Two idle rollers in an inverted V carry a hook along a curtain rod, quietly and without marking the paint. Their axes meet at a right angle above the rod, and each roller sits in a window centred 22.8 mm from that point, 17 mm long along the axis and 19.4 mm wide. Pads on the window's ends leave 15.9 mm between them. The rod may be anything from 15 to 40 mm thick, so the contact point wanders along the roller. Each roller is pressed on with up to 38 N and runs on two 624 bearings, 4 x 13 x 5 mm, which must stay in place without glue. The yearly need is 800,000.

TPU is soft enough to spare the paint and run quietly, and it moulds in one shot with the bearing seats.

At 18.4 mm diameter the roller clears the window by 0.5 mm each side and leaves 2.7 mm of TPU over the bearings. The contact point lies at rod radius plus roller radius from the axes' meeting point. That is 16.7 mm on the thinnest rod and 29.2 mm on the thickest, or up to 6.4 mm from the roller's middle. A length of 15.6 mm covers this, even with its chamfered ends.

Each bearing is pressed into a 12.8 mm seat, 0.2 mm tight, and a 0.3 mm lip closes over its outer ring. The 11 mm bore between the seats leaves a shoulder behind each bearing.

The surface has 44 shallow ribs. It falls away by 0.55 degrees from the middle, where the mould parts.

The part in FreeCAD (millimetres):

```python
"""Roller."""

import math
import FreeCAD as App
import Part
from FreeCAD import Vector

ROLLER_D = 18.4
ROLLER_L = 15.6
ROLLER_RIBS = 44
ROLLER_BEARING = (4, 13, 5)
ROLLER_LIP = (0.45, 0.3)


def tan(a):
    return math.tan(math.radians(a))


def turned(outline):
    """A solid of revolution from (radius, height) corners."""
    points = [Vector(r, 0, h) for r, h in outline]
    profile = Part.Face(Part.makePolygon(points + points[:1]))
    return profile.revolve(Vector(0, 0, 0), Vector(0, 0, 1), 360)


_, outer, width = ROLLER_BEARING
r, half, step = ROLLER_D / 2, ROLLER_L / 2, 360 / ROLLER_RIBS
seat, lip, face = outer / 2 - 0.1, outer / 2 - ROLLER_LIP[0], half - ROLLER_LIP[1]


def ribs(z):
    top = r - abs(z) * tan(0.55)
    points = []
    for k in range(ROLLER_RIBS):
        for t, depth in ((-0.1, 0), (0.1, 0), (0.4, 0.17), (0.6, 0.17)):
            a = math.radians(step * (k + t))
            points.append(Vector((top - depth) * math.cos(a), (top - depth) * math.sin(a), z))
    return Part.makePolygon(points + points[:1])


roller = Part.makeLoft([ribs(z) for z in (-half, 0, half)], True, True)
roller = roller.common(turned([(0, -half), (r - 0.8, -half), (r + 0.2, 0.9 - half), (r + 0.2, half - 0.9), (r - 0.8, half), (0, half)]))
pocket = turned([(0, half), (lip + 0.1, half), (lip, half - 0.1), (lip, face), (seat, face), (seat, face - width), (0, face - width)])
roller = roller.cut(pocket)
roller = roller.cut(pocket.rotated(Vector(0, 0, 0), Vector(1, 0, 0), 180))
roller = roller.cut(Part.makeCylinder(outer / 2 - 1, ROLLER_L, Vector(0, 0, -half)))

result = roller
Part.show(result)
```
